Inside a power supply's steel case, a board with parts at up to 400 V needs insulation from the floor and both side walls wherever bare steel is nearer than 4 mm. Measured from the left wall's outside, the front and the floor's upper face, the board covers x 4 to 91.5 and y 31 to 201, its wire ends reach down to z 2.8, and it stands on 5.6 mm supports at x/y 8.5/35.5, 87/35.5, 8.5/132, 87/136.5, 8.5/196 and 87/196. Seven 1 mm wires run along the left wall, whose inner face is at x 0.8, must stay apart from the mains parts, and cross to plugs on the board at y 167 and 178, about 28 up. An insulated ceiling lies at z 37.4, but over the right edge the case steps down to 35.9; 50,000 sets a year.

The wire ends hang 2.8 mm over the steel, less than the 4 mm asked for, so a film has to go between. I take flame-retardant polycarbonate, 0.4 mm thick: it is cut flat on a steel rule, and its two sides are folded up hot.

The folded walls stand 0.4 mm outside the board's edges. On the left this leaves a duct 2.4 mm wide against the steel for the wires. That wall is 37.2 mm high and ends 0.2 below the ceiling, so the duct is shut off from the mains parts. The right wall stops at 34.4 to clear the step.

Behind y 156 both walls drop to 26 mm, and the wires cross there to their plugs.

Six holes of 6.0 mm pass the supports with 0.2 mm all round, and also locate the film while it is stuck down.

The part in CadQuery (millimetres):

```python
"""Liner. Its left wall rises to just under the insulated ceiling, and shuts the seven wires along the case's left wall off from the mains parts."""

import cadquery as cq

W, L, H = 96, 203, 40
LINER_T, LINER_WALLS, LINER_LOW = 0.4, (37.2, 34.4), 26  # left and right wall beside the mains side, and behind it
LINER_STEP = 156
STANDOFF_D = 5.6
BOARD_X, BOARD_Y = (4, 91.5), (31, 201)
BOARD_SCREWS = [(8.5, 35.5), (87, 35.5), (8.5, 132), (87, 136.5), (8.5, 196), (87, 196)]

left, right = BOARD_X[0] - 2 * LINER_T, BOARD_X[1] + 2 * LINER_T  # outsides of the walls

# Bent sheet: inside bends first, then outside bends
liner = (
    cq.Workplane("XZ", origin=(0, BOARD_Y[0] - 1, 0))
    .polyline([
        (left, LINER_WALLS[0]),
        (left, 0),
        (right, 0),
        (right, LINER_WALLS[1]),
        (right - LINER_T, LINER_WALLS[1]),
        (right - LINER_T, LINER_T),
        (left + LINER_T, LINER_T),
        (left + LINER_T, LINER_WALLS[0]),
    ])
    .close()
    .extrude(BOARD_Y[0] - BOARD_Y[1] - 1)
    .edges("|Y and >>Z[1]").fillet(LINER_T)
    .edges("|Y and <Z").fillet(2 * LINER_T)
)

# Lower walls behind the mains side
step = (
    cq.Workplane("XY", origin=(0, LINER_STEP, LINER_LOW))
    .box(W, L - LINER_STEP, H - LINER_LOW, centered=False)
)

# Holes for the standoffs
holes = (
    cq.Workplane("XY")
    .pushPoints(BOARD_SCREWS)
    .circle(STANDOFF_D / 2 + 0.2)
    .extrude(LINER_T)
)

result = liner.cut(step).cut(holes)
```
